- Spreads the load of a post on a wooden seat. The post carries a small book tray; one foot lies on top of the seat under the post, another lies underneath.
- Seat: pine, 19 mm thick, with a 5.5 mm hole.
- Post: 20 mm diameter, flat end, M5 thread in its middle. One M5 screw from below passes foot, seat and foot into it; its head is 8.5 mm wide.
- Load: a child pressing on a tray corner, 20 N at 158 mm from the post's axis, so 3.2 N m of tipping. Allow 1 kN of screw tension.
- Indoors, in sight.
- 40 a year.

Pine is the weak partner here. Under a bare screw head only about 33 mm² of wood carries the tension: 1000 / 33 = 30 MPa, which crushes it across the grain. A 40 mm disc with a 5.5 mm hole has 1233 mm², and the pressure falls to 0.8 MPa.

The diameter also sets the disc's lever against tipping on the wood. From the middle to the edge it is 20 mm, so 3.2 N m asks for 160 N there. But the post only stands on the disc, and its own end gives just 10 mm. There the screw must hold 320 N, which is still inside its tension of 1 kN.

The disc is 4 mm thick, so that it stays flat beyond the post and the screw head. It is plain round and has no front or back, so one piece serves above and below the seat. I laser it from 5052 sheet and anodise it black.

CAD program (FreeCAD, mm):

```python
"""Post foot."""

import FreeCAD as App
import Part
from FreeCAD import Vector

CLEAR = {2: 2.4, 2.5: 2.9, 3: 3.4, 4: 4.5, 5: 5.5}  # ISO 273 medium
STOUT = 4
POST_FOOT = (40, CLEAR[5], STOUT)  # over and under the seat


def make_sleeve(outside, bore, length):
    sleeve = Part.makeCylinder(outside / 2, length)
    return sleeve.cut(Part.makeCylinder(bore / 2, length))


result = make_sleeve(*POST_FOOT)
Part.show(result)
```
